Job: the top plate of the left control pod on a paste dispensing machine. It carries five push buttons, which operators press all day with sticky fingers and wipe with solvent.

From the middle of the pod's top:
- The pod is 222 mm wide and 240 mm deep. Its top has an opening of 176 x 200 mm under the plate.
- Six M4 threads wait in the pod's rim, 102 mm to each side, at the middle and 109 mm ahead and behind.
- The buttons have an M19 x 1 body, a head of 22 mm and a nut of 22 mm across flats, and reach 30 mm down.

One button resets the emergency stop, and must not be taken for one of the other four. We build 60 machines a year.

Solvent and constant rubbing would wear paint off round the buttons, so the plate is 304 stainless, unpainted. It is flat, so laser cutting is the only forming step. At 1.5 mm it is thin enough for the buttons' nuts and is held at six points round the opening.

The outline matches the pod, 222 x 240 mm, with 2 mm corners. Six 4.5 mm holes meet the M4 threads.

The button holes are 19.2 mm, 0.2 mm over the thread. Four of them form a block, 76 mm apart sideways and 55 mm front to back. With 22 mm heads that leaves 33 mm between neighbours, enough for a finger in a glove. The reset button stands alone in a third row, 55 mm further back on the right, so it can be told by its place. All five stay well inside the 176 x 200 mm opening, which leaves room for a spanner on the nuts.

CAD program (CadQuery, mm):

```python
"""Left pod plate."""

import cadquery as cq

SIDES = (-1, 1)
CLEAR = {3: 3.4, 4: 4.5, 5: 5.5, 6: 6.6, 8: 9, 12: 13.5}
THIN = 1.5
POD_W = 222
POD_D = 240
POD_SCREWS = [(x * 102, y) for x in SIDES for y in (-109, 0, 109)]
LEFT_BUTTONS = [(41, 48), (-35, -7), (41, -7), (-35, -62), (41, -62)]

plate = (
    cq.Workplane("XY")
    .rect(POD_W, POD_D)
    .extrude(THIN)
    .edges("|Z")
    .fillet(2)
    .faces(">Z")
    .workplane(origin=(0, 0, 0))
    .pushPoints(POD_SCREWS)
    .hole(CLEAR[4])
    .pushPoints(LEFT_BUTTONS)
    .hole(19.2)
)

result = plate
```
